On each side of a toy robot, three parallel steel pins of Ø2.5 carry a leg, and this piece ties their ends together and stops the leg from sliding off. The pins lie in a row at 5 mm spacing; from their shoulders, Ø1.5 tenons stand out 1.3 mm, ready to be riveted, and a tab of the body's wall ends 1.6 mm from the same shoulders, right opposite one of them. The leg rubs on its inner face while it swings 8° each way, pressing with no more than the toy's own weight of 1 N. It is hidden indoors, and 32,000 are needed a year.

With 1 N on it, this piece is sized by its rivets and by the room, not by strength. Sheet of 0.5 mm leaves 0.8 mm of each tenon to form a head. A finished head 0.35 mm high makes 0.85 mm in all, so it stays about 0.8 mm clear of the body's tab.

Three Ø1.6 holes at 5 mm spacing slip over the Ø1.5 tenons with enough play to find all three at once. The outline is a round-ended strip, 15 × 4 mm. It leaves 1.2 mm of metal beside each hole and 1.7 mm beyond the outer ones, and it has no corners to catch the moving leg.

It is flat and the same on both faces, so it fits either side of the robot and cannot be put on wrongly. DC01 is blanked with holes and outline in one stroke, tumbled to take off the burr that would scratch the leg, and zinc plated.

CAD program (CadQuery, mm):

```python
"""Pin keeper. Ties the ends of the three cross pins together, and keeps a leg on them."""

import cadquery as cq

LINK_Y = 5.0                        # from the middle pin to each outer one
LEG_PIVOTS = (0, -LINK_Y, LINK_Y)
PIVOT = 1.6
PLATE_T = 0.5
KEEPER_W = 4.0


result = (
    cq.Workplane("XY")
    .slot2D(2 * (LINK_Y + 0.5) + KEEPER_W, KEEPER_W)
    .pushPoints([(y, 0) for y in LEG_PIVOTS])
    .circle(PIVOT / 2)
    .extrude(PLATE_T)
)
```
